Each of the two long shafts in a robot's wrist is driven through a wheel at its rear end. Please design that wheel, the same for both shafts; 500 a year.

On the shaft, zero is the shoulder where it steps from 15 to 11 mm. The 11 mm end is 19.5 mm long. It has a 4 mm wide key from 2 to 18 mm and an M4 end thread with a washer 15 mm across. A motor pinion with 17 straight teeth, module 0.8 and 20° pressure angle, stands from 9.5 to 20.5 mm, its axis 26 mm away. The other shaft runs parallel at 44 mm with its own wheel abreast of yours, and the opening for assembly leaves 23 mm round the axis. Behind the opening, the cast wall of the forearm comes within 21.3 mm of the nearer shaft's axis.

The pinion delivers up to 3.9 N m in bursts, reversing, at 4800 rpm. Grease surrounds everything. Backlash at the mesh: about 0.06 mm.

Forty-eight teeth fill the 26 mm centre distance. The tip diameter of 40 mm leaves 3 mm to the assembly opening and 4 mm to the neighbouring wheel. The tightest place is the forearm's cast wall, 1.3 mm from the teeth on the nearer shaft.

The pinion stands well away from the shoulder, so the wheel is a 10 mm toothed rim behind a 10 mm hub. The hub does more than fill the gap. Burst torque here is 3.9 × 48 / 17 = 11 N m, which puts 2 kN on the key. Over the 12 mm of its straight flanks that is about 110 MPa; a wheel only as wide as its teeth would cover about half of the key.

The hub is 19 mm across, which leaves 2.2 mm over the keyway. At 20 mm the wheel is 0.5 mm longer than the shaft's end, so the washer clamps it against the shoulder.

It is turned, broached and hobbed from 16MnCr5, then case-hardened. The bore is ground, and honing brings the flanks to size.

The model, in build123d:

```python
"""Wrist spur wheel."""

import math
from typing import NamedTuple
from build123d import *

KEYWAY = {4: (2.5, 1.8), 5: (3, 2.3), 6: (3.5, 2.8)}  # DIN 6885: depth in shaft and hub
LEAD_IN = 0.5


class Spur(NamedTuple):
    """A spur gear, keyed or, without a bore, on a shank. Its hub's end lies on z = 0, its teeth toward -z."""
    module: float
    teeth: int
    width: float
    length: float
    hub_d: float
    bore: float
    key: int


def level(z, x=0, y=0):
    return Plane((x, y, z), (1, 0, 0), (0, 0, 1))


def polar(r, angle):
    return r * math.cos(math.radians(angle)), r * math.sin(math.radians(angle))


def oblong(u0, u1, v0, v1, *radius):
    return (u0, v0, *radius), (u1, v0, *radius), (u1, v1, *radius), (u0, v1, *radius)


WRIST_WHEEL = Spur(0.8, 48, 10, 20, 19, 11, 4)
BACKLASH = 0.04  # modules off the honed teeth of each spur gear
CUT = Mode.SUBTRACT


def outline(corners):
    """A sketch of a polygon (u, v, radius), its corners rounded where they have a radius."""
    turning = sum(a[0] * b[1] - b[0] * a[1] for a, b in zip(corners, (*corners[1:], corners[0])))
    with BuildSketch(mode=Mode.PRIVATE) as sketch:
        Polygon(*[c[:2] for c in corners][::1 if turning > 0 else -1], align=None)
        for u, v, *radius in corners:
            if radius:
                fillet(sketch.vertices().sort_by_distance((u, v, 0))[0], radius[0])
    return sketch.face()


def prism(face, corners, height, edge=0, mode=Mode.ADD):
    """An extrusion from a face, the edges of both its ends rounded."""
    with BuildPart(mode=Mode.PRIVATE) as block:
        extrude(face * outline(corners), height, face.z_dir)
        if edge:
            ends = block.faces().sort_by(Axis(face.origin, face.z_dir))
            fillet(ends[0].edges() + ends[-1].edges(), edge)
    add(block.part, mode=mode)


def turned(profile, face=Plane.XY, mode=Mode.ADD):
    """A revolve of a profile (diameter, z, radius) about a face's normal."""
    half = Plane.XZ * outline([(d / 2, *rest) for d, *rest in profile])
    return revolve(face * half, Axis(face.origin, face.z_dir), mode=mode)


def broken(profile, size=LEAD_IN):
    """A turned profile with a chamfer on each square outside corner."""
    points = [Vector(d / 2, z) for d, z in profile]
    side = sum(a.cross(b).Z for a, b in zip(points, points[1:] + points[:1]))
    result = []
    for k, point in enumerate(points):
        a, b = point - points[k - 1], points[(k + 1) % len(points)] - point
        if point.X and a.cross(b).Z * side > 0 and abs(a.dot(b)) < 0.001 and min(a.length, b.length) > 2.4 * size:
            result += [point - a.normalized() * size, point + b.normalized() * size]
        else:
            result.append(point)
    return tuple((round(2 * p.X, 3), round(p.Y, 3)) for p in result)


def stepped(outside, inside):
    """A turned profile from its outside and its bore, each given as z, diameter, z, diameter, ... z."""
    def steps(run):
        def ramp(k, i):  # a step of a few tenths is a short cone
            return i * (0 < k + 2 * i < len(run) and 0 < run[k + 2 * i] - run[k] < 0.9)
        return [(run[k], run[k + i] - ramp(k, i)) for k in range(1, len(run), 2) for i in (-1, 1)]
    return broken(steps(outside) + steps(inside)[::-1])


def half_tooth(module, teeth, r, backlash):
    """Half the angle that a 20 degree involute tooth spans at a radius."""
    pitch = module * teeth / 2
    base = pitch * math.cos(math.radians(20))
    at_pitch, at_r = (math.acos(min(base / radius, 1)) for radius in (pitch, r))
    return math.degrees((math.pi * module / 2 - backlash) / (2 * pitch) + math.tan(at_pitch) - at_pitch - math.tan(at_r) + at_r)


def hob(gear, z0):
    """Cuts the gaps between a gear's teeth, from z0 up."""
    pitch, step = gear.module * gear.teeth / 2, 360 / gear.teeth
    root, tip = pitch - 1.25 * gear.module, pitch + 1.1 * gear.module
    foot = max(pitch * math.cos(math.radians(20)), root + 0.2 * gear.module)
    flank = [polar(r, step / 2 - half_tooth(gear.module, gear.teeth, r, BACKLASH * gear.module)) for r in (root, foot, pitch, tip)]
    with BuildSketch(mode=Mode.PRIVATE) as gap:
        with BuildLine():
            Line(flank[0], flank[1])
            ThreePointArc(*flank[1:])
            Line(flank[3], (tip + 1, 0))
            mirror(about=Plane.XZ)
            Line(flank[0], (flank[0][0], -flank[0][1]))
        make_face()
    cut = extrude(level(z0) * gap.face(), gear.width, (0, 0, 1), mode=Mode.PRIVATE)
    with PolarLocations(0, gear.teeth, step / 2):
        add(cut, mode=CUT)


def tip_d(gear):
    return gear.module * (gear.teeth + 2)


def spur_blank(gear):
    return stepped((-gear.length, tip_d(gear), gear.width - gear.length, gear.hub_d, 0), (-gear.length, gear.bore, 0))


def keyway(bore, key, z0, z1):
    prism(level(z0), oblong(0, bore / 2 + KEYWAY[key][1], -key / 2, key / 2), z1 - z0, mode=CUT)


gear = WRIST_WHEEL

with BuildPart() as piece:
    turned(spur_blank(gear))
    hob(gear, -gear.length)
    keyway(gear.bore, gear.key, -gear.length, 0)

result = piece.part
```
